The tray is the floor of a drone's tilting camera cradle, and holds cameras up to 1 kg, doubled in gusts, by their 1/4-20 tripod thread. Take the tilt axis as datum, with y forward. Two bars, 6 mm thick and centred at y −35 and −13, support it; their tops are flat for 54.2 mm to each side of the middle, except for a central notch 32 mm wide and 2.5 mm deep that lets the camera screw's head slide past, and each has M3 threads at ±48. The camera screw, whose slotted head is 13 mm wide and 2 mm high, comes from below, 6 mm left of the middle, and must clamp anywhere from y −24 to y +4, so that each camera can be balanced on the axis. A thin pad is stuck on top, and wide cameras may reach over the fixing screws. The yearly number is 200.

Balance calls for a slot and not a row of holes: it is 6.6 mm wide for the 6.35 mm screw and gives the full 28 mm of travel. A slotted head can't be tightened everywhere along it: from y −16 to −10, and half a screwdriver's width beyond, the front bar covers the head. So I ask the camera screw's designer for a hexagon head 13 mm across flats and 2 mm high, which a flat spanner 2 mm thick can turn from the front. Such a spanner is about 30 mm across its jaws and reaches 21 mm left of the middle, where a 32 mm notch ends at 16, so I ask the bars' designer for notches 50 mm wide, still 2.5 mm deep. The tray suits both as it is: the hexagon bears on 3.2 mm of it at each side of the slot.

The bars carry a rectangle of 108 x 50, which just fits on their flat tops. The slot runs ahead of it, so the middle of the tray continues forward as a tongue 72 mm wide, to y +15. That keeps 7.7 mm of material in front of the slot. Only the middle is extended, as the outer parts would add weight and carry nothing. The inner corners of the tongue have a 6 mm radius.

I rout it from phenolic laminate, 3 mm thick. The thickness lets me countersink the four M3 holes 6.7 mm wide, so that no head stands up under a wide camera, with 1.25 mm of plate still left beneath the cones. Being flat and free of tooling, it suits a small yearly number.

CAD program (CadQuery, mm):

```python
"""Camera tray. The origin is the middle of the rectangle's underside, at y = -24 from the tilt axis; BAR_Y, CAMERA_TRAY_Y and CAMERA_SLOT count from that axis."""

import cadquery as cq

M3_CLEAR = 3.2
TRAY_PLATE = 3
TRAY_SINK = 6.7  # ISO 10642 M3: no screw head stands up under the camera
BAR_Y = (-35, -13)
CAMERA_TRAY, CAMERA_TRAY_Y, CAMERA_TRAY_HOLES, CAMERA_TRAY_CORNER = (108, 50), -24, 96, 6
CAMERA_SEAT = (72, 64)
CAMERA_SLOT, CAMERA_SLOT_WIDTH = (CAMERA_TRAY_Y, 4), 6.6  # the camera slides until it balances; the rear end keeps the camera's battery off the drone when the lens points down
CAMERA_X = -6


def camera_seat():
    """The middle of the camera tray; it begins at the tray's rear edge."""
    width, length = CAMERA_SEAT
    return (
        cq.Workplane("XY")
        .center(0, (length - CAMERA_TRAY[1]) / 2)
        .rect(width, length)
        .extrude(TRAY_PLATE)
        .edges("|Z")
        .fillet(CAMERA_TRAY_CORNER)
    )


rear, front = CAMERA_SLOT
seat_x, tray_y = CAMERA_SEAT[0] / 2, CAMERA_TRAY[1] / 2

tray = (
    cq.Workplane("XY")
    .rect(*CAMERA_TRAY)
    .extrude(TRAY_PLATE)
    .edges("|Z")
    .fillet(CAMERA_TRAY_CORNER)
    .union(camera_seat())
    .edges(cq.selectors.BoxSelector((-seat_x - 1, tray_y - 1, 0), (seat_x + 1, tray_y + 1, TRAY_PLATE)))
    .fillet(CAMERA_TRAY_CORNER)
)

tray = (
    tray.faces(">Z")
    .workplane(origin=(0, 0, TRAY_PLATE))
    .pushPoints([(CAMERA_X, (rear + front) / 2 - CAMERA_TRAY_Y)])
    .slot2D(front - rear + CAMERA_SLOT_WIDTH, CAMERA_SLOT_WIDTH, 90)
    .cutThruAll()
    .faces(">Z")
    .workplane(origin=(0, 0, TRAY_PLATE))
    .rarray(CAMERA_TRAY_HOLES, BAR_Y[1] - BAR_Y[0], 2, 2)
    .cskHole(M3_CLEAR, TRAY_SINK, 90)
)

result = tray
```
